Down the middle of a robot's forearm, a long shaft drives the last axis. This part is the shaft's middle length, and one goes into each of 500 robots a year. At each end it meets a splined steel sleeve of 32 mm outside diameter, whose socket takes the last 14 mm and can be bored to suit. The shoulders in the two sockets are 760.2 mm apart. The shaft turns inside another turning tube of 38 mm bore, with no room for a bearing on the way. It carries 15.4 N m at peak, losses included, and runs at 3,500 rpm in both directions, dry. Twist in it delays the tool's motion, though a reducer of 81 to 1 follows.

Speed decides this shaft, not strength. Its whirling speed rises with the section's radius of gyration, so the metal belongs far from the axis.

I take drawn tube of 28.575 × 1.6 mm. Its radius of gyration is 9.6 mm, and I estimate that the shaft whirls above 5,500 rpm, still to be tested. A solid 17 mm bar has 4.25 mm and would whirl near 2,450 rpm, below the working speed. The outside leaves 4.7 mm to the tube around it.

At peak torque the wall bears only 9 MPa. The tube twists about 0.3°, which is 0.004° behind the reducer.

S355 welds well, so the sleeves are welded on at each end. The part itself is only sawn to 760.2 mm. No long shaft has to be turned.

The part in OpenSCAD (millimetres):

```openscad
// J6 drive tube.

$fn = 96;

FOREARM = 1280;

HEAD_REAR = 80;
TUBE = [28.575, 1.6];  // outside, wall
TUBE_START = 197;
STUB_LENGTH = 40;
TUBE_END = 162;  // behind the wrist centre
TUBE_PLAY = 0.4;
TUBE_LENGTH = FOREARM - TUBE_END - HEAD_REAR - TUBE_START - 2 * (TUBE_PLAY + STUB_LENGTH);

d = TUBE[0];
wall = TUBE[1];

// A washer, spacer, seal, bearing ring, sleeve or coil spring, standing on z = 0.
module make_ring(bore, outside, width) {
    linear_extrude(width)
        difference() {
            circle(d = outside);
            circle(d = bore);
        }
}

make_ring(d - 2 * wall, d, TUBE_LENGTH);
```
